- Four of these guide the screen carrier of a circuit-board printer as either end lifts to peel the mesh off the print.
- Datum: the top face of the aluminium hanger that the part stands on. The hanger has an M10 hole, threaded 17 mm deep.
- Guide: two bronze bushes, bore 16 mm, in a fixed arm, at 40 to 65 and 75 to 100 mm above the datum. The arm's top is at 100 mm.
- Motion: 20 mm up and down, up to 250 times an hour. Levelling can raise the lowest position by up to 8 mm, within the same 20 mm.
- On top, an M10 stop nut 21 mm high rests on the arm and sets the lowest position. An M10 lock nut, 8.4 mm high, secures it.
- Loads on each: 440 N of pull from the stop nut; 200 N sideways if a blade snags, acting 28 mm below the datum.
- Ink and solvent nearby.
- Yearly need: 1200.

A post that slides in bronze thousands of times a day needs a hard, smooth surface. I start from hardened, ground shafting with hard chrome, cut it off and turn a stud on each end. The body is 15.95 mm in diameter, 0.05 mm under the bushes.

The body is 92 mm long and ends 8 mm below the arm's top. The stop nut can therefore be screwed down by the full 8 mm of levelling before it meets the shoulder. The upper M10 stud is 40 mm long: 8 for levelling, 21 for the stop nut, 8.4 for the lock nut, and 2.6 to spare.

The lower stud is 15 mm long, to suit the hanger's thread. Two flats, 13 mm across, let a spanner tighten it. They end 11 mm above the hanger, so even after 20 mm of rise they stay 9 mm below the lower bush and never run into it.

In a snag the weakest section is the lower stud's neck, 7.6 mm in diameter. Even without help from the shoulder it would bend at 200 N x 28 mm / 43 mm³ = 130 MPa, which this steel carries easily.

CAD program (FreeCAD, mm):

```python
"""Peel post."""

import math
import FreeCAD as App
import Part
from FreeCAD import Vector

SIDES = (-1, 1)
PITCH = {3: 0.5, 4: 0.7, 5: 0.8, 6: 1, 8: 1.25, 10: 1.5, 12: 1.75, 16: 2, 24: 3}
ARM_H = 60
ARM_Z = 975
ARM_TOP = ARM_Z + ARM_H
PEEL_POST_D = 16
POST_FLATS = (13, 2, 11)  # across, from, to; below the bushes' track; drawn to 25 N m, with thread locker
HANGER_H = 40
HANGER_Z = 895
LEVELLING, STOP_NUT_H = 8, 21  # the stop nuts raise either end of the screen by up to 8
PEEL_POST_L, PEEL_POST_THREAD = ARM_TOP - LEVELLING - HANGER_Z - HANGER_H, LEVELLING + STOP_NUT_H + 11


def turned(*corners):
    """A body of revolution about z, through corners (diameter, z)."""
    points = [Vector(d / 2, 0, z) for d, z in corners]
    profile = Part.Face(Part.makePolygon(points + points[:1]))
    return profile.revolve(Vector(0, 0, 0), Vector(0, 0, 1), 360)


def spanner_flats(rod, flats, start, end):
    """Two flats on a rod that stands along z."""
    for s in SIDES:
        corner = Vector(-flats, min(s * flats / 2, s * flats), start)
        rod = rod.cut(Part.makeBox(2 * flats, flats / 2, end - start, corner))
    return rod


def stud_end(size, tip, shoulder):
    """Corners of a turned stud, coarse d or (d, pitch), from the axis at its tip over chamfer, thread and relief to its shoulder."""
    d, pitch = size if isinstance(size, tuple) else (size, PITCH[size])
    s, root = math.copysign(pitch, shoulder - tip), d - 1.6 * pitch
    return [(0, tip), (root, tip), (d, tip + 0.8 * s), (d, shoulder - 2 * s), (root, shoulder - 2 * s), (root, shoulder)]


d = PEEL_POST_D - 0.05
guide = turned(*stud_end(10, -15, 0), (d - 1, 0), (d, 0.5), (d, PEEL_POST_L - 1), (d - 2, PEEL_POST_L), *stud_end(10, PEEL_POST_L + PEEL_POST_THREAD, PEEL_POST_L)[::-1])
guide = spanner_flats(guide, *POST_FLATS)

result = guide
Part.show(result)
```
